Under each corner of a granite slab sits a pneumatic isolator, and this part spreads the slab's weight on to it. Measured from the isolator's centre, the isolator has four M8 threads at ±70 mm both ways, 18 mm deep. The slab lies loose on top, with its two side faces 118 mm out, at +x and -y. Outside each face stands a stop bracket whose foot reaches 33 mm from the slab. Each foot takes three M8 screws on a line 19 mm outside the face, at 11, 61 and 111 mm from the centre toward the slab's corner. The load is about 1.9 kN down and up to 600 N sideways into a bracket. Transport straps need M8 anchor points near the corners. The yearly need is 160.

The bracket feet set the size. They end 151 mm from the centre, so a 306 mm square plate, reaching 153 mm, holds them fully. It is milled from 6061 and anodised. Being too wide for a vise, it is faced on a vacuum plate and turned over to be cut out, which gives the slab a flat seat.

The slab covers the isolator screws, so their heads must disappear. Counterbores 9 mm deep take the 8 mm heads, and in a 16 mm plate 7 mm of metal stays under them. An M8 x 20 then reaches 13 mm into the isolator. The same 16 mm gives the bracket screws two diameters of thread.

Six more M8 threads lie near the edges, and the five outside the slab take the transport straps. The bracket holes sit on two neighbouring sides, so one plate serves all four corners by turning it a quarter each time. The top edge has a 1 mm chamfer.

The part in CadQuery (millimetres):

```python
"""Isolator plate."""

import cadquery as cq

BOTH = (-1, 1)
CLEARANCE = {2.5: 2.9, 3: 3.4, 4: 4.5, 5: 5.5, 6: 6.6, 8: 9}  # ISO 273 medium
COUNTERBORE = {2.5: 5.2, 3: 6.5, 4: 8, 5: 9.5, 6: 11, 8: 14.5}
SUNK = {  # depths of the counterbores
    "isolator": 9, "guide": 6, "track": 5, "bumper": 20, "end bolt": 10.5, "end screw": 9.5, "keeper": 5.2, "striker": 5, "read head": 3.5,
    "mount": 4.2, "X bumper": 5.5, "bridge": 6, "tower": 4.2, "floor": 7.5, "table": 7, "X coil": 6, "shell": 2.5, "base": 6.5,
    "module": 4.5, "lift head": 6, "turn head": 4, "turn table": 4.2, "chuck": 4.3}
EDGE = 1
CORNER_INSET = 118
ISO_PLATE, ISO_PLATE_T, ISO_PLATE_HOLE = 306, 16, 141
ISO_TOP_SCREWS = [(70 * a, 70 * b) for a in BOTH for b in BOTH]
STOP_AT = 61
STOP_SCREWS = [(x, -19) for x in (-50, 0, 50)]

# on an isolator plate, at the granite's two faces
stops = [(STOP_AT + x, y - CORNER_INSET) for x, y in STOP_SCREWS]
stops += [(CORNER_INSET - y, x - STOP_AT) for x, y in STOP_SCREWS]

corners = [(ISO_PLATE_HOLE * a, ISO_PLATE_HOLE * b) for a in BOTH for b in BOTH]
straps = corners + [(30 - ISO_PLATE_HOLE, -ISO_PLATE_HOLE), (ISO_PLATE_HOLE, ISO_PLATE_HOLE - 30)]

plate = (
    cq.Workplane("XY")
    .rect(ISO_PLATE, ISO_PLATE)
    .extrude(-ISO_PLATE_T)
    .edges("|Z")
    .fillet(3)
    .faces(">Z")
    .chamfer(EDGE)
    .faces(">Z")
    .workplane(origin=(0, 0, 0))
    .tag("top")
    .pushPoints(ISO_TOP_SCREWS)
    .cboreHole(CLEARANCE[8], COUNTERBORE[8], SUNK["isolator"])
    .workplaneFromTagged("top")
    .pushPoints(stops)
    .hole(8)
    .workplaneFromTagged("top")
    .pushPoints(straps)
    .hole(8)  # M8, for transport straps
)

result = plate
```
